- Keeps a wheel's fixed axle from turning in its swing arm.
- Axle: 16 mm, with two flats 14 mm across. An M16 nut, 24 mm across flats, is tightened against this part to 50 N m.
- Arm: a flat face with a rounded end of 18 mm radius about the axle. Round the axle is a 22 mm bore, whose filling ends 0.5 mm below the face. An M5 thread lies in the same face, 26 mm from the axle's centre.
- Torque: 12 N m peak, in both directions.
- Wet, dusty floors; the part is taken off whenever a wheel is changed.
- Needed: 200 a year.

The part is flat, so it is laser-cut from 3 mm stainless 304 and tumbled. It stays bare, with no coating for the nut to scrape off.

A 34 mm disc spans the 22 mm bore and bears on a ring of the arm's face, nearly 6 mm wide, inside the arm's rounded end. The hole copies the axle: 16.3 mm round and 14.2 mm across the flats, so it slides on by hand.

A nut at 50 N m clamps with about 50/(0.2 x 0.016) = 15.6 kN. At a friction of 0.15 and a 9.5 mm radius that alone holds 22 N m, so the flats are a backstop.

A tongue 14 mm wide reaches the M5 screw. If the clamping were lost, the screw would see 12/0.026 = 460 N. The tongue would then bend at about 38 MPa where it leaves the disc.

The model, in CadQuery:

```python
"""Torque washer."""

import cadquery as cq

CLEARANCE = {3: 3.4, 4: 4.5, 5: 5.5, 6: 6.6}
TORQUE_T, TORQUE_REACH, TORQUE_D = 3, 26, 34
AXLE_D = 16
AXLE_FLATS = 14


def make_torque_washer():
    arm = (
        cq.Workplane("XY")
        .center(TORQUE_REACH / 2, 0)
        .slot2D(TORQUE_REACH + 14, 14)
        .extrude(TORQUE_T)
    )
    axle = (
        cq.Workplane("XY")
        .circle(AXLE_D / 2 + 0.15)
        .extrude(TORQUE_T)
        .intersect(cq.Workplane("XY").rect(AXLE_FLATS + 0.2, TORQUE_D).extrude(TORQUE_T))
    )
    return (
        cq.Workplane("XY")
        .circle(TORQUE_D / 2)
        .extrude(TORQUE_T)
        .union(arm)
        .edges("|Z")
        .edges("<X")
        .fillet(4)
        .cut(axle)
        .faces(">Z")
        .workplane(origin=(TORQUE_REACH, 0, TORQUE_T))
        .hole(CLEARANCE[5])
    )


result = make_torque_washer()
```
